Two drain hoses leave our extractor at the rear, just under the shelf. Design the strip that closes the trim there and holds the two hose unions. 40 a year.

Datum: the shelf's underside at the middle of the rear face; x to the right as seen from the cabinet's front, y forward, z up. The trim's side pieces end at x = ±392, flush with the rear face. The shelf has M5 threads at (±340, 22), reached from below. The unions are M14 x 1 with 19 mm hexagons on both sides of the sheet, at x = -315 and -220. Their hoses, 13 mm thick, come straight down through the shelf at y = 60 and may not bend tighter than R35. The rear cover starts about 54 mm below the datum. Users push hoses onto the tails by hand. Expect drips.

The strip is an angle of 1.2 mm DC01 steel, laser cut, bent once and powder coated against drips. It is 783 mm long, so 0.5 mm stays open to the trim at each end. The upright face is 50 mm high and ends above the rear cover.

A 34 mm flange at the top lies against the shelf. It takes the two M5 screws in 5.5 mm holes, 22 mm from the rear face. It ends well behind the hoses: they come down at 60 mm, and their rear side is at 53.5 mm.

The unions' holes are 14.4 mm, and sit 30 mm below the shelf's underside. An R35 bend then starts about level with the shelf, so the hose turns without a kink. The 19 mm hexagons measure 22 mm over their corners, which leaves 9 mm to the lower edge and room for a spanner under the flange.

The model, in FreeCAD:

```python
"""Drain strip. Here y runs to the rear from the cabinet's front, with the rear face at y = 760; z starts at the strip's lower edge, 50 below the shelf's underside."""

import math

import FreeCAD as App
import Part
from FreeCAD import Vector

WIDTH = 860
DEPTH = 760
SKIN = 1.2
PLATE = 2
BAND = 50  # height of the trim
SHELF_Z = 474  # the shelf's upper face; this and DRAIN_Z are heights above the floor
FLANGE, SCREW_LINE = 34, 22  # the flange's depth and its screws, from the rear face
RETURN = 38
SKIN_SCREW_X = 340
HOOD_X = -220
DRAIN_WAYS, DRAIN_Z, DRAIN_THREAD = [(x, 700) for x in (-315, HOOD_X)], 442, 14  # the hoses come down through the shelf, and out at the rear of the trim
EY = Vector(0, 1, 0)
EZ = Vector(0, 0, 1)


def at_z(points, z):
    return [(x, y, z) for x, y in points]


def bore(shape, d, depth, places, way=EZ):
    return shape.cut([Part.makeCylinder(d / 2, depth, Vector(*p), way) for p in places])


REAR_SCREWS = [(s * SKIN_SCREW_X, DEPTH - SCREW_LINE) for s in (-1, 1)]


def band_strip():
    """Closes the trim at the rear"""
    half = WIDTH / 2 - RETURN - 0.5
    inner, outer = SKIN, 2 * SKIN  # radii of the bend
    cy, cz = DEPTH - outer, BAND - outer  # centre of the bend

    def point(y, z):
        return Vector(-half, y, z)

    def bend(r):
        m = r * math.sqrt(0.5)
        return Part.Arc(point(cy + r, cz), point(cy + m, cz + m), point(cy, cz + r)).toShape()

    section = Part.Wire([
        Part.makeLine(point(DEPTH, 0), point(DEPTH, cz)),
        bend(outer),
        Part.makeLine(point(cy, BAND), point(DEPTH - FLANGE, BAND)),
        Part.makeLine(point(DEPTH - FLANGE, BAND), point(DEPTH - FLANGE, BAND - SKIN)),
        Part.makeLine(point(DEPTH - FLANGE, BAND - SKIN), point(cy, BAND - SKIN)),
        bend(inner),
        Part.makeLine(point(DEPTH - SKIN, cz), point(DEPTH - SKIN, 0)),
        Part.makeLine(point(DEPTH - SKIN, 0), point(DEPTH, 0)),
    ])
    strip = Part.Face(section).extrude(Vector(2 * half, 0, 0))
    return bore(strip, 5.5, BAND, at_z(REAR_SCREWS, 0))


strip = band_strip()
strip = bore(strip, DRAIN_THREAD + 0.4, SKIN, [(x, DEPTH, DRAIN_Z - SHELF_Z + PLATE + BAND) for x, _ in DRAIN_WAYS], -EY)

result = strip
Part.show(result)
```
